- Side strut of a hitch A-frame, one to the left and one to the right of the mast: 3,000 a year.
- Datum: the mast's centre, at the top face of its base plate. The mast is a 50.8 mm square tube, and the plate extends 275 mm to each side.
- Yoke plates are welded to the mast from 251 mm up; stay below them.
- M12 bolts hold the plate at 54 and 162 mm from the centre. Their nuts and washers stand 17 mm high and must still take an open spanner.
- The top link acts 392 mm up, with 2,600 N forward and about 450 N sideways when it swings.
- The outer bolts should share the forward load.
- Stands outdoors all year.

The strut must land outside the outer bolts and meet the mast below the yoke. A 45 degree tube does both. It meets the mast from 173 to 245 mm up and the plate from 199 to 270 mm out, which leaves about 5 mm of plate for the weld.

Over the middle of the outer bolt its underside is 37 mm above the plate, and 26 mm at the nut's outer corner. An open spanner fits there, but a socket doesn't.

I use 50.8 mm square S355 tube with a 3.2 mm wall. Sideways, 450 N at the pin puts only about 600 N along each strut, or 1 MPa. The full width serves the forward pull, by carrying part of the mast's bending to the outer bolts.

Each end is a plain 45 degree saw cut, and one piece fits both sides. Welding closes the tube, so it needs a vent through the base plate.

The part in CadQuery (millimetres):

```python
"""Brace. Along x, with its long side up and the origin at its middle.

In place it leans at 45 degrees, its middle 130 mm out from the brief's datum and 105 mm up.
"""

from math import sqrt
import cadquery as cq

TUBE, WALL, TUBE_R = 50.8, 3.2, 5
MITRE_CUT = TUBE * sqrt(2)
BRACE_RISE = 245
BRACE_RUN = BRACE_RISE - MITRE_CUT / 2  # of its centre line
BRACE_L = BRACE_RUN * sqrt(2)


def square_tube(side, wall, radius, length):
    bore = side - 2 * wall
    inside = cq.Workplane().box(length, bore, bore).edges("|X").fillet(radius - wall)
    return cq.Workplane().box(length, side, side).edges("|X").fillet(radius).cut(inside)


# side view between the mitres, taller than the tube
mitres = (
    cq.Workplane("XZ")
    .polyline([
        (-BRACE_L / 2 + TUBE, -TUBE),
        (BRACE_L / 2 - TUBE, -TUBE),
        (BRACE_L / 2 + TUBE, TUBE),
        (-BRACE_L / 2 - TUBE, TUBE),
    ])
    .close()
    .extrude(TUBE, both=True)
)

brace = square_tube(TUBE, WALL, TUBE_R, BRACE_L + 2 * TUBE).intersect(mitres)

result = brace
```
